- What it is: the fingertip of a robotic middle finger, which closes the end link and covers the knots of its two tendons.
- Datum: the end joint's pin; z to the tip, x along the pin, −y the palm side.
- End link: finishes in a flat face at z 14, a rounded square 16 mm across.
- Locating: two 2 mm dowels at x ±4.5, standing 3 mm out of that face.
- Tendons: 0.8 mm lines leave 2.2 mm holes at y −4.3 and y 5.3. Each ends in a knot up to 3 mm across, which bears on the link's face.
- Reach: the fingertip lies at z 33.
- Load: 4 N across the tip.
- Fitted after the knots are tied. Looks like a fingertip.
- 20 a year.

The knots pull on the link, not on this cap, so it only has to take the 4 N push: at most 4 × 19 = 76 N mm on a glued face 16 mm across. Glue and two dowels are ample.

The cap is 19 mm long. It stays nearly full for the first half and then rounds off, with the end leaning toward the nail, as a fingertip does.

In its foot are two pockets, 3.4 mm across and 4 mm deep, with conical ends that print without support. The tendon holes aren't symmetrical, at 4.3 and 5.3 mm. Pockets at 4.7 mm cover both and leave 1.6 mm of wall outside at the face, and 1.4 mm at 4 mm depth, where the cap is slimmer. A shallow groove, 1.6 mm wide, joins them. The dowel holes are 2.2 mm wide and 3.2 mm deep.

It prints in ABS, upright on the glued face. The layers are 0.15 mm, since the crown would show coarse steps.

The model, in CadQuery:

```python
"""Middle tip."""

import math
import cadquery as cq

RUN = 0.3  # lead-in of the dowel holes
PUSH = 0.2  # added to the dowel holes' width and depth
DOWEL_D, DOWEL_L = 2, 6  # ISO 2338 dowels that locate the glued seams
SIZE, TAPER, LINKS = 18, 1, (42, 27, 33)
FINGER_FULL = 2.5  # 2 is an ellipse, 4 nearly square
LINE_D, CHANNEL_D, CHANNEL_COVER = 0.8, 2.2, 2.7  # tendon, its channel, and that channel's depth under the skin
END_COLLAR = 6  # end link, from its shoulder to the cap
CAP_ROWS = ((0, 1), (0.25, 0.97), (0.5, 0.9), (0.72, 0.78), (0.88, 0.58), (0.97, 0.33), (1, 0.14))  # height, fullness
CAP_LEAN = 2  # the tip lies toward the nail
KNOT_D, KNOT_DEPTH = 3.4, 4


def turned(points, places):
    """Revolves a profile of (radius, z) about z, at each place."""
    profile = cq.Workplane("XZ").polyline(points).close()
    solid = profile.revolve(360, (0, 0, 0), (0, 1, 0)).val()
    return cq.Workplane("XY").pushPoints(places).eachpoint(lambda loc: solid.moved(loc))


def holes(places, d, depth, lead):
    """Holes going up from each place, with a lead-in at the mouth."""
    r = d / 2
    return turned([(0, 0), (r + lead, 0), (r, lead), (r, depth), (0, depth)], places)


def oval(z, x0, x1, y0, y1, full):
    """Four quarter curves; full is 2 for an ellipse, and more toward a square."""
    handle, middle = (8 * 2 ** (-1 / full) - 4) / 3, cq.Vector((x0 + x1) / 2, (y0 + y1) / 2, z)
    across, deep = cq.Vector((x1 - x0) / 2, 0, 0), cq.Vector(0, (y1 - y0) / 2, 0)
    spokes = [across, deep, across * -1, deep * -1, across]
    return cq.Wire.assembleEdges(
        [
            cq.Edge.makeBezier([middle + a, middle + a + b * handle, middle + b + a * handle, middle + b])
            for a, b in zip(spokes, spokes[1:])
        ]
    )


def body(rows, full, ruled=False):
    """A smooth solid along z through rows of z, x0, x1, y0, y1."""
    return cq.Solid.makeLoft([oval(*row, full) for row in rows], ruled)


link = len(LINKS) - 1
half = (SIZE - TAPER * link) / 2
foot = math.ceil(half + END_COLLAR)  # where the link's two prints are glued together
rows = [
    (
        foot + (LINKS[link] - foot) * t,
        -half * f,
        half * f,
        CAP_LEAN * (1 - f) - half * f,
        CAP_LEAN * (1 - f) + half * f,
    )
    for t, f in CAP_ROWS
]
line_offset = half - CHANNEL_COVER  # from the joint's pin to the opening channel
knot = line_offset - (KNOT_D - CHANNEL_D) / 2

knots = turned(
    [(0, 0), (KNOT_D / 2, 0), (KNOT_D / 2, KNOT_DEPTH), (0, KNOT_DEPTH + KNOT_D / 2)],
    [(0, y, foot) for y in (-knot, knot)],
)
groove = cq.Workplane("XY", origin=(0, 0, foot)).rect(2 * LINE_D, 2 * knot).extrude(2 * LINE_D)
dowel_places = [(side * SIZE / 4, 0, foot) for side in (-1, 1)]
dowels = holes(dowel_places, DOWEL_D + PUSH, DOWEL_L / 2 + PUSH, RUN)

result = cq.Workplane(obj=body(rows, FINGER_FULL)).cut(knots).cut(groove).cut(dowels)
```
